Three motor leads plug into a drive board sideways, through a connector that carries 16 A in steady use and 72 A for a second. The plug has three 4 mm bullets, 5 mm long and 6 mm apart, with their axes 2.8 mm above the board; it is 18 mm wide and 5.6 mm high and has room for a coding rib, 1 × 1 mm, along its top. The board is 1.6 mm thick with three 2.8 mm holes, 6.5 mm behind the connector's mouth and in line with the bullets. The lid above leaves 6 mm over the board, and other parts begin 8.8 mm behind the mouth. The plug must never fit upside down. Dry, up to 125 °C; 1,500 a year.

At 1,500 a year this is a catalogue connector, not a tool of one's own. Its body is moulded in PA66, and gilt copper sleeves take the bullets.

The body matches the plug at 18 × 5.6 mm, which leaves 0.4 mm under the lid. It is 8 mm long, 0.8 mm short of the parts behind. The three 4 mm bores are 5.1 mm deep, so the 5 mm bullets do not bottom. There are 2 mm between bores and 0.8 mm above and below them.

A keyway 1.2 mm wide and 1.1 mm deep runs in the top, midway between the middle bore and one outer bore. Turned over, the plug's rib meets solid plastic.

Three 2.5 mm legs pass through the board and stand 0.6 mm out below for soldering. Their thickness suits the current and steadies the socket when the plug is pulled.

The part in OpenSCAD (millimetres):

```openscad
// Phase socket. Three sleeves for 4 mm bullets, 6 apart, and a keyway.

$fn = 96;

END_PLAY = 0.1;
BOARD_T = 1.6;
PHASE_W = 18;
PHASE_L = 8;
PHASE_H = 5.6;
PHASE_PITCH = 6;
BULLET_D = 4;
BULLET_L = 5;
PHASE_LEG_X = -6.5;
PHASE_LEG_D = 2.5;
PHASE_KEY = 1;
PHASE_Y = [-PHASE_PITCH, 0, PHASE_PITCH];
eps = 0.01;

module bullets(d, length) {
    for (y = PHASE_Y)
        translate([eps, y, PHASE_H / 2])
            rotate([0, -90, 0])
                cylinder(d = d, h = length + eps);
}

module phase_key(play) {
    length = BULLET_L + play;
    width = PHASE_KEY + 2 * play;
    depth = PHASE_KEY + play;
    translate([-length, PHASE_PITCH / 2 - width / 2, PHASE_H - depth])
        cube([length + eps, width, depth + eps]);
}

module phase_legs() {
    leg_l = BOARD_T + 0.6;
    for (y = PHASE_Y)
        translate([PHASE_LEG_X, y, -leg_l])
            cylinder(d = PHASE_LEG_D, h = leg_l + eps);
}

module socket() {
    difference() {
        translate([-PHASE_L, -PHASE_W / 2, 0])
            cube([PHASE_L, PHASE_W, PHASE_H]);
        bullets(BULLET_D, BULLET_L + END_PLAY);
        phase_key(END_PLAY);
    }
    phase_legs();
}

socket();
```
